A small spray pump needs the flexible wall between its drive and the liquid. No other seal stands between the two.

Heights are from the end of the driving stem at mid-stroke. A steel stud, screwed into the stem, has a head 11 mm across and 1.2 mm high that sits on this zero face. The part must move with it and keep liquid off it. The housing's face lies at 2 mm and the valve plate's at 3 mm. Both have a 22 mm opening. Round it the rim is clamped in that 1 mm gap, within a 26.8 mm collar. The chamber's roof is at 4.6 mm, and the floor of the housing's recess, on the dry side, is at -1.5 mm.

The stem moves 1 mm each way, 50 times a second, against 3 bar; the pump cuts off at 4.5 bar. The liquid is pesticide or fertiliser. We use 20,000 a year.

Fluororubber resists the spray chemicals, and compression moulding lets me cure it directly onto the stud's primed head. The head is then covered on the wet side by 1.9 mm of rubber, with no hole for liquid to find.

The rim is 26 mm across and 1.25 mm thick. Clamped to 1 mm it is squeezed by a fifth, and the collar leaves 0.4 mm all round for it to spread.

A flat sheet would have to stretch at every stroke. So a ring-shaped fold at 17 mm diameter dips toward the dry side, and the 1 mm travel each way mostly unrolls it. The centre is a solid plug about 13 mm across round the stud's head, which keeps the flexing in the fold. On the dry side the fold meets the plug at about 54 degrees, and each downstroke pulls this corner open. Left sharp, it could start a crack that lets the liquid through to the drive. So it has a radius of 0.3 mm, about the most that fits beside the fold's own radius of 2 mm.

At the top of the stroke the centre reaches 4.1 mm, about 0.5 mm below the chamber's roof. At the bottom the plug's underside reaches -1 mm, 0.5 mm above the recess's floor. Fatigue life at 50 strokes a second must be tested.

The part in OpenSCAD (millimetres):

```openscad
// Diaphragm. It is cured onto the head of its stud, which screws into the driving stem; z = 0 is the end of that stem.

$fn = 96;
eps = 0.01;

PUMP_L = 70;
SEAL_T = 1.25;
SEAL_GAP = 1;
DIAPHRAGM_D = 26;
STUD_D = 11;
STUD_HEAD = 1.2;

STEM_END = PUMP_L - 2;
DIAPHRAGM_DRY = PUMP_L - STEM_END + (SEAL_GAP - SEAL_T) / 2;

dry = DIAPHRAGM_DRY;
wet = DIAPHRAGM_DRY + SEAL_T;

function unit(v) = v / norm(v);

// The points of an arc of radius r that rounds the corner p between its neighbours.
function corner(before, p, after, r, steps = 16) =
    let (
        a = unit(before - p),
        b = unit(after - p),
        half = acos(a * b) / 2,
        centre = p + unit(a + b) * r / sin(half),
        u = p + a * r / tan(half) - centre,
        v = p + b * r / tan(half) - centre,
        start = atan2(u.y, u.x),
        sweep = atan2(cross(u, v), u * v)
    )
    [for (i = [0:steps]) centre + r * [cos(start + sweep * i / steps), sin(start + sweep * i / steps)]];

// A profile of [diameter, height] or [diameter, height, radius], revolved about z.
module turned(profile) {
    n = len(profile);
    pts = [for (p = profile) [p[0] / 2, p[1]]];
    rotate_extrude()
        polygon([
            for (k = [0:n - 1])
                each len(profile[k]) > 2
                    ? corner(pts[(k + n - 1) % n], pts[k], pts[(k + 1) % n], profile[k][2])
                    : [pts[k]]
        ]);
}

difference() {
    turned([
        [0, wet],
        [14, wet],
        [17, wet - 1.4, 1],
        [20, wet],
        [DIAPHRAGM_D, wet],
        [DIAPHRAGM_D, dry],
        [20.6, dry],
        [17, dry - 1.6, 2],
        [13.4, dry, 0.3],  // the 0.3 radius guards the corner between fold and plug against cracks
        [13, 0],
        [0, 0]
    ]);
    translate([0, 0, -eps])
        cylinder(d = STUD_D, h = STUD_HEAD + eps);
}
```
